Water leaves a brass tap valve downward through this connector into a braided hose. From the valve's axis, the body's lower flat is 15 mm down, with an 11 mm socket bored up to 11 mm from the axis and an 8 mm passage above it. The hose brings a G3/8 swivel nut, 19 mm across flats, that covers 8 mm of thread, and a flat washer of 8.5 × 14.8 mm that seals on the connector's end. The joint to the body is permanent and must hold 5 bar and the twist of tightening the nut. The passage may not be narrower than 8 mm. 3,000 are needed yearly.

A permanent joint that resists both pressure and twist is best brazed, so this is a turned piece of CW617N, the same kind of metal as the body. It is nickel plated after brazing.

The spigot is 10.9 mm in the 11 mm socket. That leaves 0.05 mm all round for silver solder to creep into, over 4 mm of depth. With the 8 mm bore its wall is 1.45 mm.

The G3/8 thread starts 2 mm below the body's flat, which keeps the solder's fillet off the thread and in sight for inspection. It runs for 10 mm, so the hose nut's 8 mm never reaches the body and the washer is always squeezed first.

The end is faced square as the washer's seat. Both ends of the thread have a 1 mm chamfer, which leaves a sealing ring more than 3 mm wide round the bore.

The model, in FreeCAD:

```python
"""Outlet nipple, drawn upside down: z = 0 is the valve's axis, and +z points down toward the hose."""

import FreeCAD as App
import Part
from FreeCAD import Vector

G38 = (16.662, 1.337)
BODY_AF = 30
OUTLET_D = 8
NIPPLE_D = 11
NIPPLE_SEAT = 11
NIPPLE_END = 27

shoulder = BODY_AF / 2 + 2

thread = Part.makeCylinder(G38[0] / 2, NIPPLE_END - shoulder, Vector(0, 0, shoulder))  # G3/8 for the hose
thread = thread.makeChamfer(1, [e for e in thread.Edges if isinstance(e.Curve, Part.Circle)])

spigot = Part.makeCylinder((NIPPLE_D - 0.1) / 2, shoulder - NIPPLE_SEAT, Vector(0, 0, NIPPLE_SEAT))
bore = Part.makeCylinder(OUTLET_D / 2, NIPPLE_END - NIPPLE_SEAT + 2, Vector(0, 0, NIPPLE_SEAT - 1))

result = thread.fuse(spigot).cut(bore).removeSplitter()
Part.show(result)
```
